Each corner of a drone's frame has a hollow plastic post on its flank. This small end piece goes on the post's upper end, marks the corner in a bright colour for people loading the aircraft, and takes the post's top screw.

- The post's outer face is about 22 mm wide and stands 13 mm off the frame.
- A round well leads down through the post. It is 8 mm wide at its floor, which is 2.5 mm thick and lies on the frame.
- An M4 button screw, 20 mm long, passes through this piece and the floor into a thread in the frame, 7 mm deep.
- The screw must not crush the hollow post.
- The post ends 12 mm above the screw.
- Sun, spray, knocks from hands and crates.
- Four per aircraft, 80,000 a year.

Tightened on the post's face, the screw would dish it. So a round boss, 8 mm wide and 10.5 mm long, reaches down the well and stands on the floor. The screw then squeezes solid plastic all the way to the frame. The stack is 3 + 10.5 + 2.5 = 16 mm, which leaves 4 mm of the M4 in the thread, enough for a trim piece.

The plate is 20 × 18 mm and 3 mm thick with rounded corners, inside the post's width so that it doesn't snag. A lip 4 mm high crosses its upper end. I mould it in glass-filled nylon, coloured orange through, so scratches don't show. Sun would chalk and fade a plain grade, so it must be a UV-stabilised one with a lightfast pigment. The boss tapers slightly, which frees it from the mould and lets it find the well.

The part in CadQuery (millimetres):

```python
"""Side catch. The screw's axis is x = y = 0; z = 0 lies on the post's outer face, 13 mm off the frame, and z points away from the frame; x points up the post."""

import math
import cadquery as cq

CLEAR = {3: 3.4, 4: 4.5, 5: 5.5, 6: 6.6, 8: 9.0, 10: 11.0}
DOWN = (0, 0, -1)


def tan(a):
    return math.tan(math.radians(a))


LOCK_T = 13


def cone(at, along, d, length, draft):
    """A round boss or pin that narrows by the draft."""
    return cq.Workplane(
        obj=cq.Solid.makeCone(d / 2, d / 2 - length * tan(draft), length, cq.Vector(*at), cq.Vector(*along))
    )


def make_side_catch():
    plate = cq.Sketch().rect(20, 18).vertices().fillet(3)
    rib = cq.Workplane("XY", origin=(8, 0, 3)).rect(3, 16).extrude(4, taper=3)
    return (
        cq.Workplane("XY", origin=(1, 0, 0))
        .placeSketch(plate)
        .extrude(3, taper=5)
        .union(rib)
        .union(cone((0, 0, 0), DOWN, 8, LOCK_T - 2.5, 0.6))
        .cut(cone((0, 0, 3), DOWN, CLEAR[4] + 0.1, LOCK_T + 0.5, 0.6))
    )


result = make_side_catch()
```
